- Fixed core of a small outer-rotor motor. It joins stator and bearings to a quadcopter's deck.
- Heights run from the mounting face.
- Deck: four M2 screws on a 9 mm circle, reaching 2.8 mm past the face.
- Stator: 6.24 mm bore, 4 mm long, starting at 4.8 mm. Its coils begin at 4.0 mm, and its wire links leave a 7.2 mm circle free.
- Two bearings, 2 x 5 x 2.5 mm: outer faces at 0 and 9.7 mm.
- The spinning bell's rim is at 4.5 mm and its roof at 10 mm.
- Loads: 2 N thrust toward the deck and 13 mN m of torque; up to 100,800 rpm unloaded.
- Needed: 12,000 a year.

Both bearings must share one axis, so the base is turned from bar. The mounting cross is then milled and tapped. 7075-T6 aluminium suits the thin walls: round the bearing at the tube's end only 0.6 mm remains.

The bearings press lightly into 4.99 mm seats, 2.5 mm deep. A 4.2 mm bore between them leaves a shoulder for each outer ring. Their centres stand 7.2 mm apart, the most that the height allows.

Outside, a 6.2 mm tube enters the stator with room for adhesive. The 6.8 mm neck below makes a step at 4.8 mm that sets the stator's height, and it clears the wire links.

The foot is a cross with 3.8 mm arms, not a full disc, which saves mass. At 2.8 mm thick it uses all of each screw's thread and stays 1.2 mm from the coils. Torque puts only 13 / (4 x 4.5) = 0.7 N on each screw.

CAD program (FreeCAD, mm):

```python
"""Motor base."""

import math
import FreeCAD as App
import Part
from FreeCAD import Vector

M2 = 2
MOTOR_PCD = 9  # standard 4 x M2 motor face
BASE_T, BASE_LOBE_W, BASE_HUB_D, BASE_BLEND = 2.8, 3.8, 8, 1.2
BASE_NECK_D, BASE_TUBE_D, BASE_BORE, BASE_H = 6.8, 6.2, 4.2, 9.7
BEARING_OD = 5
BEARING_W = 2.5
BEARING_SEAT_D = BEARING_OD - 0.01  # light press
STATOR_Z = 4.8
LEAD_IN = 0.15

ORIGIN = Vector(0, 0, 0)
Z_AXIS = Vector(0, 0, 1)


def turned(profile):
    """A solid of revolution about z from (radius, z) points."""
    points = [Vector(r, 0, z) for r, z in profile]
    return Part.Face(Part.makePolygon(points + points[:1])).revolve(ORIGIN, Z_AXIS, 360)


def base_cross():
    reach, lobe, hub = MOTOR_PCD / 2, BASE_LOBE_W / 2, BASE_HUB_D / 2

    # blend between the side of a lobe and the hub
    y = lobe + BASE_BLEND
    x = math.sqrt((hub + BASE_BLEND) ** 2 - y ** 2)
    centre = Vector(x, y, 0)
    on_lobe = Vector(x, lobe, 0)
    on_hub = centre * (hub / (hub + BASE_BLEND))
    middle = (on_lobe + on_hub) * 0.5 - centre
    middle = centre + middle * (BASE_BLEND / middle.Length)

    def across(p):
        """The point mirrored in the diagonal between two lobes."""
        return Vector(p.y, p.x, 0)

    lobe_end = Vector(reach, lobe, 0)
    diagonal = Vector(hub * math.sqrt(0.5), hub * math.sqrt(0.5), 0)
    quarter = [
        Part.Arc(Vector(reach, -lobe, 0), Vector(reach + lobe, 0, 0), lobe_end).toShape(),
        Part.LineSegment(lobe_end, on_lobe).toShape(),
        Part.Arc(on_lobe, middle, on_hub).toShape(),
        Part.Arc(on_hub, diagonal, across(on_hub)).toShape(),
        Part.Arc(across(on_hub), across(middle), across(on_lobe)).toShape(),
        Part.LineSegment(across(on_lobe), across(lobe_end)).toShape(),
    ]
    edges = [e.rotated(ORIGIN, Z_AXIS, 90 * i) for i in range(4) for e in quarter]
    return Part.Face(Part.Wire(edges))


def make_motor_base():
    neck, tube, seat, bore = BASE_NECK_D / 2, BASE_TUBE_D / 2, BEARING_SEAT_D / 2, BASE_BORE / 2
    cross = base_cross()
    stem = turned([(0, 0), (neck, 0), (neck, STATOR_Z), (tube, STATOR_Z), (tube, BASE_H - LEAD_IN), (tube - LEAD_IN, BASE_H), (0, BASE_H)])
    seats = turned([(0, 0), (seat + LEAD_IN, 0), (seat, LEAD_IN), (seat, BEARING_W), (bore, BEARING_W), (bore, BASE_H - BEARING_W),
                    (seat, BASE_H - BEARING_W), (seat, BASE_H - LEAD_IN), (seat + LEAD_IN, BASE_H), (0, BASE_H)])
    base = cross.extrude(Vector(0, 0, BASE_T)).fuse(stem).removeSplitter()
    base = base.cut(seats)
    for i in range(4):
        hole = Part.makeCylinder(M2 / 2, BASE_T + 2, Vector(MOTOR_PCD / 2, 0, -1))
        base = base.cut(hole.rotated(ORIGIN, Z_AXIS, 90 * i))
    return base.removeSplitter()


result = make_motor_base()
Part.show(result)
```
